Soft air tubes on a therapy glove plug into sunk sockets, and this small piece gives the tube something to grip in there.

- Socket, in an ABS moulding: 9 mm across, 7 mm deep, flat floor with a 4 mm air hole in the middle. The piece must not stand out of it.
- Tube: silicone, 8 mm outside and 4 mm inside, pushed on by hand with no clamp. It may swell to 8.8 mm.
- Air from -60 to +120 kPa, with no leak at the floor.
- Keep the air way at 2 mm or more.
- Nine per glove, 180,000 a year.

The socket's floor is the only face to hold on to, so the piece is a barb on a flange. The flange is 8.9 mm across, which centres it with 0.1 mm of play, and 1.2 mm thick. Its face gives about 40 mm² of glue round the air hole. Pressure on the 5 mm ridge pulls with only 0.12 × 20 = 2.4 N.

The barb is 5.5 mm long, so the whole piece is 6.7 mm and stays inside the socket. One 5 mm ridge stretches the 4 mm tube by a quarter, and a 4 mm tip lets it start easily.

It is ABS like the socket, for the glue, and injection-moulded with the parting line along its axis. One core pin forms the air way, 2.5 mm at the flange and just under 2.4 mm at the tip. A flat on the flange's rim takes the gate, so its stub can't foul the socket.

CAD program (build123d, mm):

```python
"""Tube nipple."""

import math
from build123d import *

BARB_L, BARB_STEM_D, BARB_D, BARB_TIP_D, AIR_D = 5.5, 4.6, 5, 4, 2.5  # for the tube's 4 mm bore
SOCKET_D = 9
PIN_TAPER = 0.011
NIPPLE_T, NIPPLE_PLAY = 1.2, 0.1  # a barb can't be moulded in a socket, so it is a piece of its own, glued in by its flange
GATE_FLAT_Y = -3.9  # a flat on the flange's rim keeps the gate's stub clear of the socket
FAR = 200


def room(x=(-FAR, FAR), y=(-FAR, FAR), z=(-FAR, FAR)):
    return Solid.make_box(x[1] - x[0], y[1] - y[0], z[1] - z[0], Plane((x[0], y[0], z[0])))


def turned(outline):
    """A solid of revolution about x, from its (x, radius) outline."""
    with BuildPart(mode=Mode.PRIVATE) as part:
        with BuildSketch():
            Polygon(outline, align=None)
        revolve(axis=Axis.X)
    return part.part


def barb(root, sense, length=BARB_L, over=0):
    """The outline of a barb for 4 mm bore, from its root to its tip."""
    pitch = BARB_L / 2
    ridges = [corner for k in range(1, round(length / pitch)) for corner in ((k * pitch - 0.3, BARB_STEM_D + over), (k * pitch, BARB_D + over))]
    return [(root + sense * x, d / 2) for x, d in ((0, BARB_STEM_D + over), *ridges, (length, BARB_TIP_D))]


def air_pin(mouth, end, past=0):
    """An air way that narrows from its mouth."""
    out = mouth + math.copysign(past, mouth - end)
    return turned([(out, 0), (out, AIR_D / 2 + PIN_TAPER * past), (end, AIR_D / 2 - PIN_TAPER * abs(mouth - end)), (end, 0)])


def cored(body, cores):
    with BuildPart() as part:
        add(body)
        for core in cores:
            add(core, mode=Mode.SUBTRACT)
    return part.part


r = (SOCKET_D - NIPPLE_PLAY) / 2

result = cored(turned([(0, 0), (0, r - 0.2), (0.2, r), (NIPPLE_T, r), *barb(NIPPLE_T, 1), (NIPPLE_T + BARB_L, 0)]), [air_pin(0, NIPPLE_T + BARB_L), room(y=(-FAR, GATE_FLAT_Y))])
```
